Two lengths of a crane-like beam meet on the arm of a post. They rest on a pad, and this piece supports the pad where it stands out beyond the arm.

The arm is a tube 250 mm wide and 250 mm high with flat sides and corners rounded to 12 mm. The pad on top of it is 380 mm wide, 300 mm long and 12 mm thick, so it overhangs each side by 65 mm. When a beam length sags, its end bears on the pad's outer edge with up to 23 kN. Bolt heads sit under the overhang, 35 mm from the arm's side and 100 mm to either side of the pad's middle; a spanner must reach them. One piece goes under each overhang, 160 a year in all.

Without support, the 12 mm pad bends over the end of the arm's flat top, 77 mm from the pad's outer edge: 23 kN x 77 mm on a section 300 mm wide gives 246 MPa, over the 235 of mild steel. One triangular web in the middle of the overhang cures that and stays well clear of both bolts.

It is 65 mm wide, the full overhang, so it reaches under the loaded edge. It runs 90 mm down the arm. The arm's rounded corner falls away behind the top 12 mm, so the web meets the arm over 78 mm. On that root, 10 mm thick and 78 mm high, 23 kN x 65 mm gives 147 MPa even if the pad helps with nothing. Toward the tip the web gets lower, but there the lever is short and the pad carries most of the load itself.

Both tips are cut off at 12 mm, because a sharp point would burn away in the weld. The piece is laser-cut from 10 mm S235 plate, needs no machining, and is welded to pad and arm.

CAD program (build123d, mm):

```python
"""Pad gusset, drawn upside down: x runs out under the pad, y down the arm."""

from collections import namedtuple
from build123d import *

Tube = namedtuple("Tube", "w h wall r")
Slab = namedtuple("Slab", "w h t")
POST = Tube(250, 250, 6, 12)
SOLE_GUSSET = Slab(60, 90, 10)
ARM_PAD = Slab(380, 300, 12)


def outline(*points):
    """A polygon, its corners taken anticlockwise."""
    area = sum(a[0] * b[1] - a[1] * b[0] for a, b in zip(points, points[1:] + points[:1]))
    with BuildSketch() as s:
        Polygon(*(points if area > 0 else points[::-1]), align=None)
    return s.sketch


def web(slab, nose=12):
    """A gusset with its square corner at the origin and both tips blunted."""
    return outline((0, 0), (slab.w, 0), (slab.w, nose), (nose, slab.h), (0, slab.h))


slab = Slab(ARM_PAD.w / 2 - POST.w / 2, SOLE_GUSSET.h, SOLE_GUSSET.t)

with BuildPart() as p:
    extrude(web(slab), slab.t)

result = p.part
```
